A hollow contact pin in a 1500 V solar connector needs an insulating nose. It shields the pin's open metal end from a probing finger and leads the pin into its socket. Datum: the pin's front edge.

- Pin: Ø4.0 outside, Ø3.12 bore. After the nose is inserted, the pin's last 0.5 mm is closed inward by 0.25 mm on the radius, leaving Ø3.5 outside and Ø2.58 inside at the edge.
- The nose must then stay in for life, without glue.
- It enters a sprung Ø4 socket and must not catch on it.
- It may stand out by 3 mm at most.
- -40 to +85 °C, flame class V-0.
- 2,000,000 a year.

The nose is a small plug of PA6 V0, injection moulded. Its shank is 3 mm long and Ø3.08, a sliding fit in the pin's bore, with a tapered end to find the hole. Just behind the shoulder it narrows to Ø2.58 over 0.5 mm. The pin's edge closes into that neck and locks the plug without glue.

The neck would be an undercut if the mould opened along the axis. Parting the mould lengthwise forms it without a slide. The gate sits at the end of the shank, where the pin hides it.

In front, the shoulder is Ø3.6, just enough to cover the closed edge of the pin yet smaller than the Ø4 socket. From there the nose tapers over 2 mm to a well-rounded end, which guides the pin in.

The model, in OpenSCAD:

```openscad
// Pin tip. Insulating nose that leads the pin into the socket.

$fn = 96;

PIN_R = 2;
PIN_T = 0.46;
ROLL_IN = 0.25;  // the tube's end, closed into the tip's neck
ROLL_L = 0.5;
TIP_L = 2;
TIP_SHANK_L = 3;

shank = PIN_R - PIN_T;
nose_r = PIN_R - ROLL_IN + 0.05;
end_r = PIN_R - 0.8;
round_r = 1.3;

// The rounding is tangent to the nose's sloping side and to its flat end.
slope = atan2(nose_r - end_r, TIP_L);
round_x = end_r - round_r * tan((90 - slope) / 2);
round_steps = 32;

module section() {
    polygon(concat(
        [
            [0, -TIP_SHANK_L],
            [shank - 0.2, -TIP_SHANK_L],
            [shank, 0.5 - TIP_SHANK_L],
            [shank, -ROLL_L],
            [shank - ROLL_IN, 0],
            [nose_r, 0]
        ],
        [
            for (i = [0 : round_steps])
                let (a = slope + (90 - slope) * i / round_steps)
                [round_x + round_r * cos(a), TIP_L - round_r + round_r * sin(a)]
        ],
        [[0, TIP_L]]
    ));
}

rotate_extrude() section();
```
